Closing the back of a small servomotor, this part holds the shaft's rear ball bearing (22 mm outside, 0 to 7 mm behind the stator's rear face) within 0.05 mm of the axis of the stator's 32 mm bore, with a 1.5 mm rubber cord round it at 3 mm and a spring washer 1.6 mm high behind it. Measured from that axis and face, M3 tie screws at ±25 and ±15.6 mm reach 8.6 mm in, M3 cover screws face them from 16 mm, an M12 x 1.5 cable gland enters from above at 7.8 mm, and an octagonal winding, 34.5 mm inside and 50.4 mm outside across flats to a depth of 6.5 mm, then 49.8 mm outside to 8.3 mm, surrounds the bearing. It takes 79 N across and 76 N along; the rotor's sheets end 3.8 mm before that face, 2.5 mm with every stack at its limit; a plug 20 mm below the axis, an M3 earth screw and, as the rotor goes in, a guide pin for the shaft's centre need access from behind; 5,000 a year.

At 5,000 a year, a shell with rooms on both sides is cheaper cast than milled, so I die-cast it in A380 and turn only what must be true. A 31.98 mm spigot enters the stator's bore by 1.6 mm, short of the rotor. The bearing seat is bored on the same axis, 8.6 mm deep from the stator's face: 7 for the bearing and 1.6 for the washer. A groove of 24.7 mm squeezes the rubber cord by 10%.

The octagonal winding room is 51.6 mm across flats at its mouth, which leaves 0.6 mm round the winding and a 2.4 mm wall there. Its sides draft by 3.5 degrees, so the gap narrows to 0.2 mm at 6.5 mm deep. A second room, 5 mm deep, is cored from behind across the bearing's hub, so plug and earth screw are open once the cover is off. The M3 threads run right through, serving tie screws and cover screws alike. A flat pad on top gives the gland almost 6 mm of thread.

CAD program (CadQuery, mm):

```python
"""Rear housing. z = 0 is the stator's rear face, on the shaft's axis; z points to the rear and y up."""

import math
import cadquery as cq

FRAME = 56.4
HALF = FRAME / 2
TIE_X, TIE_Y = 25, 15.6
LOBE_R = HALF - TIE_X
LOBE = TIE_Y + LOBE_R
RELIEF_R = 4.7
M3 = 3
M3_PITCH = 0.5
TIES = [(sx * TIE_X, sy * TIE_Y) for sx in (1, -1) for sy in (1, -1)]
SHEET, STATOR_SHEETS = 0.5, 106
STACK = SHEET * STATOR_SHEETS  # the stator's length
BORE = 32
POLES = 8
POLE_PITCH = 360 / POLES
REAR_OD = 22
REAR_W = 7
SEAT_PLAY = 0.01
REAR_SEAT = REAR_OD + SEAT_PLAY
GUIDE_HOLE = 6
O_GROOVE_D = 24.7
O_GROOVE_W = 2
WAVE_GAP = 1.6
WAVE_LAND_D, WAVE_LAND_H = 16, 0.3  # the rear seat's floor is sunk inside the washer
FRONT_L = 11
REAR_L, REAR_FLOOR = 16, 2
ROOM, ROOM_R, HUB_D = 25.8, 2.5, 33  # octagonal room for the end turns, round the bearing hub
SPIGOT_D, SPIGOT_H = BORE - 0.02, 1.6  # centres the housing in the stator's honed bore
OUTER_DRAFT, INNER_DRAFT, CAST_R, LEAD_IN = 1.5, 3.5, 1, 0.3
WIRING_W, WIRING_L, WIRING_H, WIRING_R = 26, 51, 5, 2  # wiring room behind the hub, open to the gland and the plug; the cover is its lid
PAD_W, PAD_TOP = 17, 31.5
GLAND_AT = 7.8
GLAND_THREAD = 12
EARTH_R = 14
EARTH_ANGLE = -55
EARTH_THREAD = 5.5
EARTH_DEPTH = 6.5
GLAND_THREAD_L = 5
STATOR_Y = FRONT_L
REAR_Y = STATOR_Y + STACK
REAR_BEARING_Y = REAR_Y
WAVE_Y = REAR_BEARING_Y + REAR_W
REAR_SEAT_DEPTH = WAVE_Y + WAVE_GAP - REAR_Y
O_RING_Y = REAR_BEARING_Y + 3


def tan(angle):
    return math.tan(math.radians(angle))


def polar(radius, angle):
    return radius * math.cos(math.radians(angle)), radius * math.sin(math.radians(angle))


def turned(point, angle):
    """A point (x, y) turned about z."""
    c, s = polar(1, angle)
    return point[0] * c - point[1] * s, point[0] * s + point[1] * c


def rounded_rect(width, height, radius):
    return cq.Sketch().rect(width, height).vertices().fillet(radius)


def frame_outline():
    """The motor's outline: a square with relieved corners."""
    quarter = [(HALF, LOBE), (LOBE, LOBE), (LOBE, HALF)]
    corners = [turned(c, 90 * k) for k in range(4) for c in quarter]
    inner = LOBE + 0.1
    return (
        cq.Sketch()
        .polygon(corners + corners[:1])
        .vertices(">X or <X or >Y or <Y")
        .fillet(LOBE_R)
        .reset()
        .vertices(cq.selectors.BoxSelector((-inner, -inner, -1), (inner, inner, 1)))
        .fillet(RELIEF_R)
        .reset()
    )


def winding_room(depth, radius):
    """The ring-shaped room for the end turns, from z = 0 up to its rounded floor."""
    corner_r = (ROOM + tan(INNER_DRAFT)) / math.cos(math.radians(POLE_PITCH / 2))
    octagon = cq.Sketch().regularPolygon(corner_r, POLES, POLE_PITCH / 2).vertices().fillet(ROOM_R)
    hub = (
        cq.Workplane("XY", origin=(0, 0, -1))
        .circle(HUB_D / 2 - tan(INNER_DRAFT))
        .extrude(depth + 1, taper=-INNER_DRAFT)
    )
    return (
        cq.Workplane("XY", origin=(0, 0, -1))
        .placeSketch(octagon)
        .extrude(depth + 1, taper=INNER_DRAFT)
        .cut(hub)
        .edges(">Z")
        .fillet(radius)
    )


def wiring_room():
    """Cored from behind, across the hub's back; above and below the hub it opens into the winding room."""
    return (
        cq.Workplane("XY", origin=(0, 0, REAR_L - WIRING_H))
        .placeSketch(rounded_rect(WIRING_W, WIRING_L, WIRING_R))
        .extrude(WIRING_H + 1, taper=-INNER_DRAFT)
        .edges("<Z")
        .fillet(CAST_R)
    )


def rear_housing_body():
    """Shell and gland pad of the rear housing, parted at its front."""
    pad = (
        cq.Workplane("XY", origin=(0, PAD_TOP, 0))
        .placeSketch(rounded_rect(PAD_W, 2 * (PAD_TOP - ROOM), CAST_R))
        .extrude(REAR_L, taper=OUTER_DRAFT)
        .intersect(cq.Workplane("XY").box(2 * PAD_W, PAD_TOP, REAR_L, centered=(True, False, False)))
    )
    return (
        cq.Workplane("XY")
        .placeSketch(frame_outline())
        .extrude(REAR_L, taper=OUTER_DRAFT)
        .union(pad)
        .cut(winding_room(REAR_L - REAR_FLOOR, CAST_R))
        .cut(wiring_room())
        # the tie screws enter from the front, the cover's screws from behind
        .faces("<Z")
        .workplane(origin=(0, 0, 0))
        .pushPoints(TIES)
        .cskHole(M3, M3 + 2 * LEAD_IN, 90)  # lead-ins for the tie screws
    )


spigot = (
    cq.Workplane("XY")
    .circle(SPIGOT_D / 2)
    .extrude(-SPIGOT_H)
    .faces("<Z")
    .edges()
    .chamfer(LEAD_IN)
)

seat = REAR_SEAT / 2
groove = O_RING_Y - REAR_Y
floor = REAR_SEAT_DEPTH + WAVE_LAND_H
bearing_bore = (
    cq.Workplane("XZ")
    .polyline([
        (0, -SPIGOT_H),
        (seat + LEAD_IN, -SPIGOT_H),
        (seat, LEAD_IN - SPIGOT_H),
        (seat, groove - O_GROOVE_W / 2),
        (O_GROOVE_D / 2, groove - O_GROOVE_W / 2),
        (O_GROOVE_D / 2, groove + O_GROOVE_W / 2),
        (seat, groove + O_GROOVE_W / 2),
        (seat, REAR_SEAT_DEPTH),
        (WAVE_LAND_D / 2, REAR_SEAT_DEPTH),
        (WAVE_LAND_D / 2 - WAVE_LAND_H, floor),
        (GUIDE_HOLE / 2, floor),
        (GUIDE_HOLE / 2, REAR_L),
        (0, REAR_L),
    ])
    .close()
    .revolve(360, (0, 0), (0, 1))
)

gland = (
    cq.Workplane("XZ", origin=(0, PAD_TOP, GLAND_AT))
    .circle(GLAND_THREAD / 2)
    .extrude(2 * GLAND_THREAD_L)
)

result = (
    rear_housing_body()
    .union(spigot)
    .cut(bearing_bore)
    .cut(gland)
    .copyWorkplane(cq.Workplane("XY", origin=(0, 0, REAR_L - WIRING_H)))
    .pushPoints([polar(EARTH_R, EARTH_ANGLE)])
    .cboreHole(M3 - M3_PITCH, M3, EARTH_THREAD, EARTH_DEPTH)
)
```
